- Guides an aluminium piston in its barrel, so that the two metals never rub.
- Barrel: 50 H9, honed and hard anodised.
- Piston: a groove 47 mm across and 4.2 mm wide, between lands of 49.4. The ring must go on over the rear land by hand.
- Load: 59 N to one side with the rod out. Sliding speed up to 0.5 m/s, with grease.
- It must not seal: a separate seal does that, and air has to pass the ring.
- -10 to 60 °C. The ring must not bind when hot.
- 20,000 a year.

Acetal slides well on an anodised bore, springs back after being opened, and moulds to size in one shot.

The ring fills the groove's depth: 47 inside and 49.8 outside, so 1.4 thick. That leaves 0.1 to the bore on each side. It stands 0.2 proud of the lands, so it touches first.

At 4 mm wide it has 0.2 of float in the groove and is backed over its full width. The pressure is 59 / (49.8 x 4) = 0.3 MPa, which is low for acetal.

A 2 mm gap does three jobs. It lets the ring open over the 49.4 land, it lets air through, and it takes up heat: from 20 to 60 °C the ring grows by about 152 mm x 0.00011 x 40 = 0.7 mm, so the ends stay apart.

The part in CadQuery (millimetres):

```python
"""Wear ring. Split guide band, backed over its whole width by the piston's groove; origin on its front face."""

import cadquery as cq

BORE = 50
WEAR_SEAT_D = 47
WEAR_W = 4
WEAR_PLAY = 0.2
WEAR_GAP = 2

ring = (
    cq.Workplane("XY")
    .circle((BORE - WEAR_PLAY) / 2)
    .circle(WEAR_SEAT_D / 2)
    .extrude(-WEAR_W)
)
gap = (
    cq.Workplane("XY")
    .center(0, BORE / 2)
    .rect(WEAR_GAP, BORE)
    .extrude(-WEAR_W)
)

result = ring.cut(gap)
```
